Under the 4 mm head plate of a raised floor post, an M20 stud hangs from the centre. This part joins the two and stiffens the plate. Measured from the plate's underside and the stud's axis, the stud ends level with the underside, and four stringer bolts stand at 45 mm radius, each needing room for a 24 mm socket. The stringers' ends begin at 25 mm radius above the plate. A levelling nut's top lies 38.3 mm below the underside at mid-height, and the head must come down 30 mm from there. The worst load is 4 kN at one bolt, or 180 N m at the stud. It works in sometimes damp air that must stay free of whiskers, and 3,000 are made a year.

Two gaps size this disc. Below, 38.3 less 30 leaves 8.3 mm above the nut, so I take 7.94 mm plate. Outwards, the sockets reach in to 33 mm radius; a 60 mm disc with a 3 mm fillet weld just fits. It backs the stringers' ends by 5 mm and cuts the bolt's lever on the head plate to 12 mm from the weld's toe.

The steel is S355, laser cut, then drilled, countersunk and tapped. The countersink is 4 mm deep and takes a weld round the stud's end, dressed flush so that the head plate lies flat. That leaves 3.94 mm for thread, which draws the stud square before welding but is too short to rely on. If it took no load, I estimate 380 MPa in the weld, so this joint must be tested. The disc is hot-dip galvanised with the head, with the stud masking its thread.

The model, in OpenSCAD:

```openscad
// Collar.

$fn = 96;

THREAD_D = 20;
COLLAR_D = 60;
COLLAR_T = 7.94;
COLLAR_GROOVE = 4;  // countersink for the weld round the stud's end

eps = 0.01;

difference() {
    translate([0, 0, -COLLAR_T])
        cylinder(h = COLLAR_T, d = COLLAR_D);

    translate([0, 0, -COLLAR_T - eps])
        cylinder(h = COLLAR_T + 2 * eps, d = THREAD_D);

    // 90 degree countersink
    translate([0, 0, -COLLAR_GROOVE])
        cylinder(
            h = COLLAR_GROOVE + eps,
            r1 = THREAD_D / 2,
            r2 = THREAD_D / 2 + COLLAR_GROOVE + eps
        );
}
```
